- Gives a standard servo a second pivot, under its case and in line with its output.
- Datum: output axis, on the case's bottom.
- Case bottom: 40.4 x 20 mm, its middle 10 mm from the axis. Four M2 case screws stand 17.6 mm and 7.4 mm either way from that middle, and can be replaced by longer ones.
- On the axis, a sleeve of 8 mm diameter bears on this part, and an M3 screw pulls it tight. The screw's tip ends 0.7 mm short of the case.
- The bearing's middle is 9.7 mm from the case's bottom and brings 10 N sideways, knocks included.
- At the elbows a 3 mm frame with a 40.8 x 20.4 mm window, corners 1.5 mm, is slid over this part and stays round it, its near face level with the case's bottom.
- Six a year, for indoor use.

The servo's plastic bottom has no thread on the axis, so this plate supplies one. Aluminium 6061 holds a small thread that is undone at every servo change. At 4 mm thick the M3 screw gets 3.3 mm, between six and seven turns, and still stops short of the case. A 2 mm plate would leave 1.3 mm, which is too little.

The window decides the outline: 40.4 x 20 mm with 1.5 mm corners, just as the case, so that the frame passes over the plate with 0.2 mm all round.

Four 2.2 mm holes take long M2 screws through the case. They stand at least 14.8 mm apart, so the 97 N mm that the bearing brings pulls at a pair of them with less than 7 N, and the plate can't rock. The laser cuts the outline; the holes are drilled, the middle one is tapped, and tumbling takes off the burrs.

The model, in FreeCAD:

```python
"""Pivot plate. The output axis is the z axis; z = 0 lies halfway through the plate, and the case's bottom at z = 2."""

import FreeCAD as App
import Part
from FreeCAD import Vector

MID_SHEET = 4
CLEAR = {2: 2.2, 2.5: 2.7, 3: 3.2, 4: 4.5}  # clearance holes
STANDARD = {"length": 40.4, "width": 20, "axis": 10.2}  # standard size
CASE_SCREW_IN = 2.6


def holes(d, points):
    return [Part.makeCylinder(d / 2, MID_SHEET + 2, Vector(x, y, -MID_SHEET / 2 - 1)) for x, y in points]


def middle(s):
    """Of a servo's case, from its output."""
    return s["axis"] - s["length"] / 2


def case_screws(s):
    return [(middle(s) + sx * (s["length"] / 2 - CASE_SCREW_IN), sy * (s["width"] / 2 - CASE_SCREW_IN)) for sx in (-1, 1) for sy in (-1, 1)]


corner = Vector(middle(STANDARD) - STANDARD["length"] / 2, -STANDARD["width"] / 2, -MID_SHEET / 2)
plate = Part.makeBox(STANDARD["length"], STANDARD["width"], MID_SHEET, corner)
upright = [e for e in plate.Edges if e.BoundBox.ZLength > MID_SHEET / 2]
plate = plate.makeFillet(1.5, upright)
plate = plate.cut(holes(CLEAR[2], case_screws(STANDARD)) + holes(3, [(0, 0)]))

result = plate
Part.show(result)
```
